Where each arm of a spraying drone leaves the plastic body, something has to tie the lower shell to the arm, a 40 mm carbon tube, from above. The shell has two bosses for 2.9 mm tapping screws, 27 mm to either side of the tube's axis, with their tops level with that axis; the 9.5 mm screws are driven from above and need at least 6 mm of thread in the boss. Shell and electronics weigh about 1 kg, so allow 30 N downward on one tie in a 3 g landing, in damp air with spray chemicals, and plan for 4,000 a year.

This is a saddle: a half ring over the tube with a foot on each boss. At 4,000 a year I die-cast it in A380, drill the two holes and paint it, since it touches carbon in damp air. Straight walls would drag in the die, so with the parting in the middle of the 6 mm width, they lean 2 degrees to each side, 0.1 mm over 3 mm, and the arch opens outward from its 20 mm radius. The feet's undersides lean too, so each foot bears on its boss along its middle. It can tilt there by 2 degrees at most, which moves the crown 0.8 mm along the tube and does no harm.

The arch has a 20 mm inside radius to sit on the tube and a 2.5 mm wall, both at the parting. It ends level with the tube's axis, where the feet meet the bosses. The feet are 3 mm thick at the parting, where the screw heads bear, which leaves 6.5 mm of each screw in the plastic. The whole piece is 62 mm across and 6 mm wide.

The load is small. Half of 30 N acts 4.5 mm outside the arch, so a foot sees 15 x 4.5 = 68 N mm on a section modulus of 8.1 mm³, less the draft, about 8 MPa. The crown of the arch sees more: if the tube bears only there, 15 x 27 = 405 N mm on 5.5 mm³ makes 74 MPa, still well under A380's yield of about 160 MPa. The 3.2 mm holes fit closely round the 2.9 mm screws.

The model, in FreeCAD:

```python
"""Arm retainer."""

import math

import FreeCAD as App
import Part
from FreeCAD import Vector

TUBE_D = 40
SNUG = 3.2
Z = Vector(0, 0, 1)
RETAINER_SIDE = 27
RETAINER_FOOT = 3
RETAINER_WALL = 2.5
BAND_W = 6
DIE_DRAFT = 2  # each way from the parting in the middle of the width


def hole(d, start, way, length):
    return Part.makeCylinder(d / 2, length, start, way)


def arm_retainer_blank():
    width = BAND_W / 2
    inset = width * math.tan(math.radians(DIE_DRAFT))
    outer = TUBE_D / 2 + RETAINER_WALL
    inner = TUBE_D / 2
    end = RETAINER_SIDE + 4

    # Half of the width, from the parting at x = 0, narrowing towards +x
    band = Part.makeCone(outer, outer - inset, width).rotated(Vector(0, 0, 0), Vector(0, 1, 0), 90)
    bore = Part.makeCone(inner, inner + inset, width).rotated(Vector(0, 0, 0), Vector(0, 1, 0), 90)
    feet = Part.makeWedge(
        -end, 0, -RETAINER_FOOT, -RETAINER_FOOT + inset, -end + inset,
        end, width, RETAINER_FOOT, RETAINER_FOOT - inset, end - inset,
    ).rotated(Vector(0, 0, 0), Vector(0, 0, 1), -90)

    # Everything above the drafted underside
    upper = Part.Face(Part.makePolygon([
        Vector(0, -40, 0),
        Vector(width, -40, inset),
        Vector(width, -40, 40),
        Vector(0, -40, 40),
        Vector(0, -40, 0),
    ])).extrude(Vector(0, 80, 0))

    half = band.fuse(feet).cut(bore).common(upper).removeSplitter()
    return half.fuse(half.mirror(Vector(0, 0, 0), Vector(1, 0, 0))).removeSplitter()


retainer = arm_retainer_blank()
for s in (1, -1):
    retainer = retainer.cut(hole(SNUG, Vector(0, s * RETAINER_SIDE, -RETAINER_FOOT), Z, 3 * RETAINER_FOOT))

result = retainer
Part.show(result)
```
